This is the driven pulley on a robot's forearm-roll axis. A motor with a 30-tooth HTD 5M pulley drives it by a 9 mm wide belt, and it must turn 1.6 times slower than the motor.

It mounts on the end of a hollow reducer shaft. Take that end face as zero, outward positive. The shaft is 60 mm outside and 48 mm inside, with four M3 threads, 7 mm deep, on a 54 mm circle. The belt runs from 2.5 to 11.5 mm. A fixed sleeve, 45 mm across, passes through the shaft and on through your part. A motor plate begins at 28 mm.

The pulley is fitted last, through a 79 mm hole in that plate, and the endless belt is then slid over it from outside. The motor's pulley has rims on both sides. Peak torque here is 6 N m, at up to 2,800 rpm. The space is dry and closed. Quantity: 400 a year.

The ratio gives 1.6 × 30 = 48 teeth, and 48 × 5 / π − 1.14 = 75.25 mm outside. That passes the 79 mm hole, but a rim like the usual 2 to 3 mm step would not, and the belt has to slide on anyway. So the outer end is open. At the inner end the grooves stop 2 mm outside the shaft's face, and a plain ring closes them, so the belt's teeth can't wander toward the reducer.

The body is 18 mm long. Its last 2 mm are bored 60 and sit over the shaft, which centres the pulley. The rest is bored 48, like the shaft, and clears the sleeve by 1.5 mm.

Four M3 screws clamp it by friction. At about 2 kN each they hold 4 × 2000 × 0.12 × 0.027 = 26 N m, against 6.

I turn it from 6061-T6 bar and mill the teeth to profile. Aluminium keeps the fast side's inertia low.

The model, in CadQuery:

```python
"""J4 pulley. z = 0 is its outer end, and z runs inward to the reducer: the shaft's end face lies at z = 16."""

import math
import cadquery as cq

LEAD = 0.5
CLEAR = {3: 3.4, 4: 4.5, 5: 5.5, 6: 6.6, 8: 9, 10: 11, 12: 13.5, 14: 15.5, 16: 18}
J4_SHAFT = 60
J4_BORE = 48
J4_SHAFT_PCD = 54
BELT_PITCH = 5
PITCH_LINE = 0.57
GROOVE_DEPTH, GROOVE_R, GROOVE_FLANK, TIP_R, TOPPING = 2.16, 1.6, 6, 0.48, 0.4  # the HTD 5M groove; the blank is larger by the last
LARGE_TEETH = 48
LARGE_PULLEY_L = 16


def polar(r, angle):
    return r * math.cos(math.radians(angle)), r * math.sin(math.radians(angle))


def pulley_diameter(teeth):
    return round(teeth * BELT_PITCH / math.pi - 2 * PITCH_LINE, 2)


def htd_outline(workplane, teeth):
    """A pulley's outline with a groove on +x: a round root, flared flanks and rounded tips."""
    outer, along, across = pulley_diameter(teeth) / 2, cq.Vector(*polar(1, GROOVE_FLANK)), cq.Vector(*polar(1, GROOVE_FLANK + 90))
    root = cq.Vector(outer - GROOVE_DEPTH + GROOVE_R, 0)
    beside = root + across * (GROOVE_R + TIP_R)
    tip = beside + along * (math.sqrt((outer - TIP_R) ** 2 - beside.dot(across) ** 2) - beside.dot(along))
    half = [root + across * GROOVE_R, tip - across * TIP_R, tip + (tip.normalized() - across).normalized() * TIP_R, tip.normalized() * outer]

    def flank(side, turn):
        return [polar(math.hypot(p.x, p.y), turn + side * math.degrees(math.atan2(p.y, p.x))) for p in half]

    outline = workplane.moveTo(*flank(-1, 0)[3])
    for k in range(teeth):
        a = 360 * k / teeth
        up, down, following = flank(1, a), flank(-1, a), flank(-1, a + 360 / teeth)
        outline = (
            outline.threePointArc(down[2], down[1])
            .lineTo(*down[0])
            .threePointArc(polar(outer - GROOVE_DEPTH, a), up[0])
            .lineTo(*up[1])
            .threePointArc(up[2], up[3])
            .threePointArc(polar(outer, a + 180 / teeth), following[3])
        )
    return outline.close()


def belt_grooves(teeth, length):
    ring = cq.Workplane("XY").circle(pulley_diameter(teeth) / 2 + 1)
    return htd_outline(ring, teeth).extrude(length)


blank_r = (pulley_diameter(LARGE_TEETH) + TOPPING) / 2
bore_r, shaft_r = J4_BORE / 2, J4_SHAFT / 2
end = LARGE_PULLEY_L + 2

blank = (
    cq.Workplane("XZ")
    .polyline([
        (blank_r - 0.3, 0),
        (blank_r, 0.3),
        (blank_r, end - 0.3),
        (blank_r - 0.3, end),
        (shaft_r + LEAD, end),
        (shaft_r, end - LEAD),
        (shaft_r, LARGE_PULLEY_L),
        (bore_r + LEAD, LARGE_PULLEY_L),
        (bore_r, LARGE_PULLEY_L - LEAD),
        (bore_r, LEAD),
        (bore_r + LEAD, 0),
    ])
    .close()
    .revolve(360, (0, 0, 0), (0, 1, 0))
)

holes = (
    cq.Workplane("XY")
    .polarArray(J4_SHAFT_PCD / 2, 45, 360, 4)
    .circle(CLEAR[3] / 2)
    .extrude(LARGE_PULLEY_L + 1)
)

result = blank.cut(belt_grooves(LARGE_TEETH, LARGE_PULLEY_L - 2)).cut(holes)
```
